- Distances run from the shoulder at the end of a metal thumb barrel 15 mm across.
- Beyond it: a neck 13 mm across to 4.5 mm, then a core 6.4 mm across to 23 mm.
- On the pad side the core is flat, 2.2 mm off its axis. On the nail side it is flat from 11 mm on, 0.3 mm off the axis.
- A film force sensor, 8 x 3 x 0.3 mm, lies on the pad-side flat with its middle at 18.5 mm. Its plug, 4.5 x 1.7 x 1.2 mm, lies at 9 mm. The lead to it, 0.5 mm thick, comes out of the neck's end face, 3.4 mm off the axis on the pad side.
- The part is the gripping end of a prosthetic thumb. It must grip smooth objects, and pass the press on its pad to the sensor.
- Press to be sensed: up to 11 N.
- Length: up to 40 mm beyond the shoulder.
- Skin contact, indoor use, removable for service. 40 a year.

Grip and a press that reaches the sensor both call for a soft skin, so I choose silicone of 70 Shore A, pressed in a mould. The mould parts along the cap's middle, and a side core forms the inside.

The cap holds on the neck, where its bore is 13.1 mm, and is set there in soft silicone that peels off. Round the core it stands 0.5 mm clear. Inside, a puck 8.5 x 2.5 mm touches the sensor and squeezes it by 0.1 mm. A press on the pad goes mainly that way and not round it. A channel clears the sensor's plug and lead.

Outside, the tip ends 36 mm from the shoulder. The pad bulges to 14 mm from the axis and the tip turns up. A nail stands up to 0.7 mm proud, and a small tab marks the root.

The model, in FreeCAD:

```python
"""Thumb cap. Frosted silicone, with a full pad and an upturned tip.

X runs along the thumb's axis to the tip, with the barrel's shoulder at X = 45; Y points to the nail.
"""

import math
import FreeCAD as App
import Part
from FreeCAD import Vector

STEM_HALF = 2.2
SENSOR_L = 8
SENSOR_T = 0.3
SENSOR_PLUG_W = 1.7
SENSOR_PLUG_T = 1.2
PUCK_L, PUCK_W, PUCK_SQUEEZE = 7, 2.5, 0.1  # the cap's inside touches the core only here, on the sensor
CAP_FLOAT = 0.5
THUMB_BARREL_END = 45
THUMB_NECK_END = 49.5
THUMB_CORE_END = 68
THUMB_BARREL_D = 15
THUMB_NECK_D = 13
THUMB_CORE_D = 6.4
THUMB_NAIL = (56, 0.3)  # the core is flat under the nail: from, off the axis
THUMB_SENSOR_X = 63.5
THUMB_CAP_ROWS = [(44, -9, 9, -10.5, 10.5, 2.4), (48, -9, 9, -12.5, 9.5, 2.4), (53, -8.5, 8.5, -13.5, 6.5, 2.3), (59, -8, 8, -14, 3.6, 2.3), (65, -7.5, 7.5, -13.5, 2.1, 2.2), (71, -7, 7, -12, 1.8, 2.1),
                  (75, -6.2, 6.2, -10, 1.9, 2), (78, -4.9, 4.9, -7.8, 1.8, 2), (80, -3.2, 3.2, -5.4, 1, 2), (80.8, -1.7, 1.7, -3.7, 0, 2), (81, -0.6, 0.6, -2.5, -1.1, 2)]
NAIL_SIDE, NAIL_PROUD = [(61.5, 6), (62.5, 0.5), (70, -1.4), (77, -1.6), (79.6, -0.3), (79.6, 6)], 0.7  # the nail, seen from the side
ROOT_TAB, ROOT_TAB_HALF = [(44.5, 8.6), (45.3, 11.6), (51, 9), (50.5, 7)], 3


def outline_prism(points, radius, half):
    """A polygon in XY with rounded corners, extruded by half to each side."""
    corners = [Vector(x, y, -half) for x, y in points]
    arcs = []
    for k, p in enumerate(corners):
        u = (corners[k - 1] - p).normalize()
        v = (corners[(k + 1) % len(corners)] - p).normalize()
        angle = u.getAngle(v) / 2
        reach = radius / math.tan(angle)
        middle = p + (u + v).normalize() * (radius / math.sin(angle) - radius)
        arcs.append((p + u * reach, middle, p + v * reach))
    edges = []
    for k, (a, m, b) in enumerate(arcs):
        edges.append(Part.Arc(a, m, b).toShape())
        edges.append(Part.LineSegment(b, arcs[(k + 1) % len(arcs)][0]).toShape())
    return Part.Face(Part.Wire(edges)).extrude(Vector(0, 0, 2 * half))


def block(x, y, z):
    """A box from and to along each axis."""
    return Part.makeBox(x[1] - x[0], y[1] - y[0], z[1] - z[0], Vector(x[0], y[0], z[0]))


def rod(at, along, d, length):
    return Part.makeCylinder(d / 2, length, Vector(*at), Vector(*along))


def spline(points, first, last):
    """A cubic spline through points at parameters 0, 1, 2 and so on, with the derivatives first and last at its ends."""
    n = len(points) - 1
    slopes, factors = [first], [0.0]
    for k in range(1, n):
        w = 1 / (4 - factors[-1])
        slopes.append(((points[k + 1] - points[k - 1]) * 3 - slopes[-1]) * w)
        factors.append(w)
    slopes.append(last)
    for k in range(n - 1, 0, -1):
        slopes[k] = slopes[k] - slopes[k + 1] * factors[k]
    poles = [points[0], points[0] + first * (1 / 3)]
    for k in range(1, n):
        a = points[k] + slopes[k] * (1 / 3)
        b = points[k + 1] - slopes[k + 1] * (1 / 3)
        poles.append(a * 2 - b)
    poles += [points[n] - last * (1 / 3), points[n]]
    curve = Part.BSplineCurve()
    curve.buildFromPolesMultsKnots(poles, [4] + [1] * (n - 1) + [4], [float(k) for k in range(n + 1)], False, 3)
    return curve.toShape()


def section(x, y0, y1, z0, z1, n, mid, spans=18):
    """The outline across X at x: y0 to y1 wide at height mid, z0 to z1 high. n: 2 an ellipse, 3 full, 6 nearly square."""
    y, half, edges = (y0 + y1) / 2, (y1 - y0) / 2, []
    for high in (z1 - mid, z0 - mid):
        turns = [k * math.pi / 400 for k in range(401)]
        rise = [abs(math.sin(t)) ** (2 / n) if 0 < k < 400 else 0 for k, t in enumerate(turns)]
        fine = [Vector(x, y + half * math.copysign(abs(math.cos(t)) ** (2 / n), math.cos(t)), mid + high * r) for t, r in zip(turns, rise)]
        run = [0.0]
        for a, b in zip(fine, fine[1:]):
            run.append(run[-1] + (b - a).Length)
        points, i = [fine[0]], 0
        for k in range(1, spans):
            s = run[-1] * k / spans
            while run[i + 1] <= s:
                i += 1
            points.append(fine[i] + (fine[i + 1] - fine[i]) * ((s - run[i]) / (run[i + 1] - run[i])))
        points.append(fine[-1])
        way = Vector(0, 0, math.copysign(run[-1] / spans, high))
        edges.append(spline(points, way, way * -1))
    return Part.Wire(edges)


def even(rows, count):
    """Rows at even steps, on curves that pass through the given ones and never overshoot them."""
    steps = [math.hypot(b[0] - a[0], max(abs(v - u) for u, v in zip(a[1:5], b[1:5]))) for a, b in zip(rows, rows[1:])]
    rates = [[(v - u) / h for u, v in zip(a, b)] for a, b, h in zip(rows, rows[1:], steps)]
    slopes = [rates[0], *([2 * p * q / (p + q) if p * q > 0 else 0 for p, q in zip(a, b)] for a, b in zip(rates, rates[1:])), rates[-1]]
    out = []
    for i in range(count):
        s, k = i * sum(steps) / (count - 1), 0
        while k < len(steps) - 1 and s > steps[k]:
            s, k = s - steps[k], k + 1
        t, h = s / steps[k], steps[k]
        out.append([(1 + 2 * t) * (1 - t) ** 2 * a + t * (1 - t) ** 2 * h * p + t * t * (3 - 2 * t) * b + t * t * (t - 1) * h * q for a, b, p, q in zip(rows[k], rows[k + 1], slopes[k], slopes[k + 1])])
    return out


def body(rows, at, sections=20):
    """A smooth solid along X through rows."""
    rows = [(*r, (r[3] + r[4]) / 2) for r in rows]
    wires = [section(*r).transformed(at.toMatrix()) for r in even(rows, sections)]
    return Part.makeLoft(wires, True, False, False, 8)


def puck(sensor_x, end):
    """The boss inside a cap that presses on the force sensor."""
    return block((sensor_x - PUCK_L / 2, end), (-STEM_HALF - 2 * CAP_FLOAT, PUCK_SQUEEZE - STEM_HALF - SENSOR_T), (-PUCK_W / 2, PUCK_W / 2))


def sensor_lead_room(sensor_x):
    return block((0, sensor_x - SENSOR_L / 2 - 1), (-STEM_HALF - SENSOR_PLUG_T - CAP_FLOAT, 0), (-SENSOR_PLUG_W / 2 - CAP_FLOAT, SENSOR_PLUG_W / 2 + CAP_FLOAT))


ALONG_DIGIT = App.Placement(Vector(0, 0, 0), App.Rotation(Vector(1, 0, 0), -90))  # rows run across the digit, then toward its back


def thumb_cap_form():
    """The cap's outside, with its raised nail and the tab at its root."""
    flesh = body(THUMB_CAP_ROWS, ALONG_DIGIT, sections=28)
    nail = flesh.translated(Vector(0, NAIL_PROUD, 0)).common(outline_prism(NAIL_SIDE, 1.5, 12))
    tab = outline_prism(ROOT_TAB, 0.6, ROOT_TAB_HALF)
    return nail.fuse(flesh).fuse(tab).removeSplitter()


def thumb_cap_room():
    """Close on the neck, clear of the core, with the puck and the way for the sensor's lead."""
    start, end = THUMB_CAP_ROWS[0][0] - 10, THUMB_CORE_END + CAP_FLOAT
    room = rod((start, 0, 0), (1, 0, 0), THUMB_CORE_D + 2 * CAP_FLOAT, end - start)
    room = room.cut(block((0, 70), (-9, -STEM_HALF - CAP_FLOAT), (-9, 9)))
    room = room.cut(block((THUMB_NAIL[0] + CAP_FLOAT, 70), (THUMB_NAIL[1] + CAP_FLOAT, 9), (-9, 9)))
    room = room.cut(puck(THUMB_SENSOR_X, 70))
    room = room.fuse(rod((start, 0, 0), (1, 0, 0), THUMB_BARREL_D + 0.5, THUMB_BARREL_END - start))
    room = room.fuse(rod((start, 0, 0), (1, 0, 0), THUMB_NECK_D + 0.1, THUMB_NECK_END + 0.2 - start))
    room = room.fuse(sensor_lead_room(THUMB_SENSOR_X))
    return room.removeSplitter()


result = thumb_cap_form().cut(thumb_cap_room())
Part.show(result)
```
